Three joints of an indoor robot arm each turn in one ball bearing. This piece keeps the bearing's outer ring in its housing. Datum: the bearing's axis, with z = 0 on the outer ring's exposed face and z pointing away from the bearing.

- Bearing: 30 × 42 × 7 mm. Only the face outside 38.6 mm belongs to the outer ring.
- Housing: its face lies at z = −1.7. Six 1.7 mm pilots for 2.2 mm countersunk screws, heads 3.8 mm, sit evenly on a 47 mm circle. Two of the housings have a 52.2 mm recess.
- A 33 mm spacer turns inside.
- A link turns at z = 3.5; nothing may touch it.
- The ring must be held without play.
- Load: 1.3 N m of tilt on the bearing.
- Quantity: 150 a year.

The ring must be squeezed, so the plate may not land on the housing first. Its recess is 1.5 mm deep and the ring stands 1.7 mm proud, which leaves 0.2 mm for the screws to pull on.

The recess is 42.1 mm across and centres the plate on the ring. The 38.6 mm opening covers 1.7 mm of the ring's face all round and clears the turning spacer by 2.8 mm.

Over the ring the plate is 2.5 mm thick, 4 mm in all, and ends 1 mm short of the link. Countersinks bring the screw heads flush. At 52 mm across it drops into the recessed housings.

If the tilt pries at opposite edges of the ring, the pull is about 1300 / 42 = 31 N, shared by the nearest screws. It is printed solid in PLA on its outer face, so the recess that matters is on top and needs no support.

The part in FreeCAD (millimetres):

```python
"""Bearing retainer. Clamps the outer ring of the base, shoulder or elbow bearing; it shows as a ring in the shoulder housing's face, its screws flush behind the hub."""

import math
import FreeCAD as App
import Part
from FreeCAD import Vector

BREAK = 0.3
PUSH = 0.2  # on the diameter of a countersink, as room round the screw's head
SNUG = 0.1  # on the diameter of the recess for the bearing's outer ring: it prints line to line, and the screws draw it home without play
BIG_OUTER = 42
BIG_SHOULDER = 38.6  # touches one ring only
BIG_LIP = 2.5  # what covers the outer ring
ST22_CLEAR = 2.5
SUNK_HEAD = 3.8
SUNK_RIM = 0.3
SERVO_TILT = 45
RETAINER_D = 52
RETAINER_T = 4
RETAINER_PCD = 47
RETAINER_SCREWS = 6


def polar(r, angle, z=0):
    return Vector(r * math.cos(math.radians(angle)), r * math.sin(math.radians(angle)), z)


RETAINER_HOLES = [polar(RETAINER_PCD / 2, SERVO_TILT + 360 * k / RETAINER_SCREWS) for k in range(RETAINER_SCREWS)]


def bore(d, depth, lead_in=BREAK):
    """A hole down from z = 0, with its lead-in."""
    shaft = Part.makeCylinder(d / 2, depth, Vector(0, 0, -depth))
    mouth = Part.makeCone(d / 2, d / 2 + lead_in, lead_in, Vector(0, 0, -lead_in))
    return shaft.fuse(mouth).removeSplitter()


def retainer(outline, outer, shoulder, lip, holes):
    """A plate that centres on a bearing's outer ring and clamps it with countersunk screws; z = 0 lies on the ring."""
    bottom = lip - RETAINER_T
    plate = outline.extrude(Vector(0, 0, RETAINER_T)).translated(Vector(0, 0, bottom))
    plate = plate.cut(Part.makeCylinder(shoulder / 2, RETAINER_T + 2, Vector(0, 0, bottom - 1)))
    plate = plate.makeChamfer(BREAK, [e for e in plate.Edges if e.CenterOfMass.z > lip - 0.01])

    recess = bore(outer + SNUG, RETAINER_T - lip).rotated(Vector(0, 0, 0), Vector(1, 0, 0), 180)
    plate = plate.cut(recess.translated(Vector(0, 0, bottom)))

    rim = SUNK_RIM - PUSH / 2
    sink = bore(ST22_CLEAR, RETAINER_T, (SUNK_HEAD + PUSH - ST22_CLEAR) / 2)
    for p in holes:
        top = p + Vector(0, 0, lip)
        plate = plate.cut(Part.makeCylinder((SUNK_HEAD + PUSH) / 2, rim, top - Vector(0, 0, rim)))
        plate = plate.cut(sink.translated(top - Vector(0, 0, rim)))
    return plate.removeSplitter()


outline = Part.Face(Part.Wire(Part.makeCircle(RETAINER_D / 2)))

result = retainer(outline, BIG_OUTER, BIG_SHOULDER, BIG_LIP, RETAINER_HOLES)
Part.show(result)
```
